Our air filter regulator, about 0.3 kg with its gauge, hangs in front of an upright steel post. Please design what it hangs from.

Zero is on the post's front face, in the middle of its 46 mm width, level with the shoulder under the regulator's neck. The post has two M4 threads, 17 mm to either side and 23 mm up. The neck's axis is vertical, 27 mm in front of the post. The neck is 34 mm in diameter, threaded, and rises from a shoulder of 39 mm. A hand-turned ring nut clamps from above: 40 mm across at its foot, 47 mm from 2.5 mm up, and 8 mm high. The setting knob turns above it.

Someone will pull on the air tube, so allow 50 N downward at the neck. Fitters want a few millimetres of sideways adjustment. There is room for 80 mm of width. 200 a year.

A shelf and an upright make an angle, so one bend in laser-cut sheet does it, with the slots cut in the flat. The neck's hole ends 3.25 mm from the bend, and needs 5, twice the thickness, to stay true while the sheet is bent. So it is cut to 30 in the flat, and milled to its full size after bending.

I use 2.5 mm S355. The upright's foot bears the most: a pull of 50 N, 25.75 mm from the middle of its thickness, gives 1,288 N mm; on a section 56 wide that is 22 MPa, and beside the hole it is less. Strength is ample, and the thickness keeps the shelf from nodding when the knob is turned.

The ring nut decides the bend. Its foot comes within 7 mm of the post; with an inside radius of 4, the flat begins at 6.5, so the nut just seats flat.

The hole is 34.5 for the 34 neck. The shelf reaches 49 mm forward, 22 beyond the neck's axis, and so supports the nut's foot all round; its front corners are cut back and rounded. The upright is 32 high. Its two slots, 12 x 4.5, allow 4 mm to either side.

The part in CadQuery (millimetres):

```python
"""Regulator bracket."""

import cadquery as cq

CLEAR = {2.5: 2.9, 3: 3.4, 4: 4.5, 5: 5.5}
BASE_T = 10
POST = (396, 0, BASE_T)
HANGER_Z, HANGER_W, HANGER_H, HANGER_T, HANGER_SCREWS = 119, 56, 32, 2.5, [(-17, 23), (17, 23)]
HANGER_BEND = 4
REGULATOR = (POST[0], -27, HANGER_Z - 24)
NECK_D = 34

side, reach = HANGER_W / 2, REGULATOR[1] - 22

# A bent angle with its outer corner at the origin
angle = (
    cq.Workplane("YZ", origin=(-side, 0, 0))
    .polyline([(0, 0), (reach, 0), (reach, HANGER_T), (-HANGER_T, HANGER_T), (-HANGER_T, HANGER_H), (0, HANGER_H)])
    .close()
    .extrude(HANGER_W)
    .edges(cq.selectors.NearestToPointSelector((0, 0, 0)))
    .fillet(HANGER_BEND + HANGER_T)
    .edges(cq.selectors.NearestToPointSelector((0, -HANGER_T, HANGER_T)))
    .fillet(HANGER_BEND)
)

# The tapered foot, seen from above
plan = (
    cq.Workplane("XY")
    .polyline([(side, 0), (-side, 0), (-side, -12), (-20, reach), (20, reach), (side, -12)])
    .close()
    .extrude(HANGER_H)
    .edges("|Z")
    .edges("<Y")
    .fillet(17)
)

slots = (
    cq.Workplane("XZ")
    .pushPoints(HANGER_SCREWS)
    .rect(12, CLEAR[4])
    .extrude(HANGER_T)
    .edges("|Y")
    .fillet(CLEAR[4] / 2 - 0.25)
)

neck = cq.Workplane("XY", origin=(0, REGULATOR[1], 0)).circle((NECK_D + 0.5) / 2).extrude(HANGER_T)

result = (
    angle.intersect(plan)
    .edges("|Y")
    .edges(">Z")
    .fillet(7)
    .cut(slots)
    .cut(neck)
)
```
